A robot's cast base has a 280 mm opening in its underside, through which its cable room is reached, and this part closes it against dust. It goes into a round recess, 324 mm across and 10 mm deep, measured up from the floor face. Six M6 threads, 11 mm deep, open in the recess's floor on a 302 mm circle, the first 30° from the rearward direction. A cable channel 68 mm wide interrupts that floor at the rear. The base stands on a flat steel plate, so nothing may reach below the floor face. The cable trunk may rest on the part with about 50 N. The site is indoors, with oil mist. 1,200 are needed a year.

The depth of the recess decides the thickness. An M6 cap head is 6 mm high, so a 3 mm sheet leaves 1 mm above the floor plate, while 4 mm would leave nothing.

3 mm of steel is also stiff enough: 50 N in the middle of the 280 mm opening bends it by about 0.1 mm. A flat disc needs no tool, so it is laser-cut from DC01 and powder-coated against the oil mist.

The disc is 321 mm across, which leaves 1.5 mm all round for the coating and for the rough fit of a large sheet. Six 6.6 mm holes match the threads. With the first at 30°, the two rear screws stand 75 mm either side of the middle, clear of the cable channel.

The disc alone does not keep dust out at the rear. Where the channel breaks the recess's floor, the 1.5 mm gap at the disc's edge opens straight into the cable room, over a length of about 60 mm. So once the cover is screwed on, the gap there is filled from below with a bead of silicone sealant 80 mm long, centred on the channel, which reaches 10 mm past the opening at each end. It is wiped flush with the disc, 7 mm clear of the floor plate. The silicone is a neutral-curing one, as the acid that the common kind gives off attacks the copper in the cable room. Whoever takes the cover off cuts the bead through, and lays a new one afterwards.

CAD program (FreeCAD, mm):

```python
"""Bottom cover. z = 0 is its underside, 7 mm above the base's floor face; +x points rearward.
A bead of sealant fills the gap at its rear edge, under the cable channel; it is not drawn."""

import math
import FreeCAD as App
import Part
from FreeCAD import Vector

CLEAR = {3: 3.4, 4: 4.5, 5: 5.5, 6: 6.6, 8: 9, 10: 11, 12: 13.5, 16: 17.5}


def polar(radius, angle):
    return radius * math.cos(math.radians(angle)), radius * math.sin(math.radians(angle))


def spaced(count, first=0):
    return [first + 360 * k / count for k in range(count)]


BOTTOM_RECESS, BOTTOM_SCREWS = (324, 10), (302, spaced(6, 30))
SHEET_T = 3

edge = Part.makeCylinder((BOTTOM_RECESS[0] - 3) / 2, SHEET_T)
holes = [Part.makeCylinder(CLEAR[6] / 2, SHEET_T + 2, Vector(*polar(BOTTOM_SCREWS[0] / 2, a), -1))
         for a in BOTTOM_SCREWS[1]]

result = edge.cut(holes)
Part.show(result)
```
